Small pivots carry the forks of a robot's head and arms, two to each fork and 300 a year. Distances run along the pivot axis from the fork's middle. The fork's leg offers a flat face at 19 mm with an M4 thread. A flanged plain bush with an 8 mm bore sits in a fixed cheek; it reaches from 20 mm to its flange's outer face at 25.5 mm. The pivot turns in it by up to 100° and must also keep the fork from shifting sideways, with little play. It is put on from outside, after the fork is in place. A pull on an arm loads it with 1 kN across the axis. The whole joint turns inside a hollow ball of 28.5 mm inner radius about the fork's middle, and nothing may touch that. Dry indoor use, no lubrication.

Since it goes on from outside, the pivot is a sleeve that a countersunk M4 screw clamps to the leg. It is turned from 303 stainless, which machines freely and does not rust in a dry bush.

The journal is 7.95 mm, 0.05 mm under the bush. A 12 mm collar starts 6.7 mm from the foot, at 25.7 mm: 0.2 mm off the bush's flange, which is the fork's end play on each side. The sleeve ends at 27 mm, and the collar's corner lies 27.7 mm from the middle, inside the 28.5 mm ball. A screw head standing on top would not fit, hence the countersink.

With 1 kN acting 3.4 mm from the foot, the sleeve bends with 3.4 N m on 46 mm³: 74 MPa. Foot, journal and collar come from one chucking; the countersink follows, turned round.

The part in CadQuery (millimetres):

```python
"""Trunnion; its foot stands on the fork's leg at z = 0, 19 mm from the fork's middle, and z runs outward."""

import cadquery as cq

COUNTERSINK = 2.24 * 4  # ISO 10642 M4
CHEEK_BORE = 8
TRUNNION_D, TRUNNION_BORE, TRUNNION_L, TRUNNION_LEAD = CHEEK_BORE - 0.05, 4.1, 8, 0.3  # a sleeve that is screwed to a leg
TRUNNION_COLLAR = (12, 1.3)  # it runs 0.2 off the bush's flange

bore, r, (collar, thick) = TRUNNION_BORE / 2, TRUNNION_D / 2, TRUNNION_COLLAR
trunnion = (
    cq.Workplane("XZ")
    .polyline([
        (bore, 0),
        (r - TRUNNION_LEAD, 0),
        (r, TRUNNION_LEAD),
        (r, TRUNNION_L - thick),
        (collar / 2, TRUNNION_L - thick),
        (collar / 2, TRUNNION_L),
        (COUNTERSINK / 2, TRUNNION_L),
        (bore, TRUNNION_L + bore - COUNTERSINK / 2),
    ])
    .close()
    .revolve(360, (0, 0, 0), (0, 1, 0))
)

result = trunnion
```
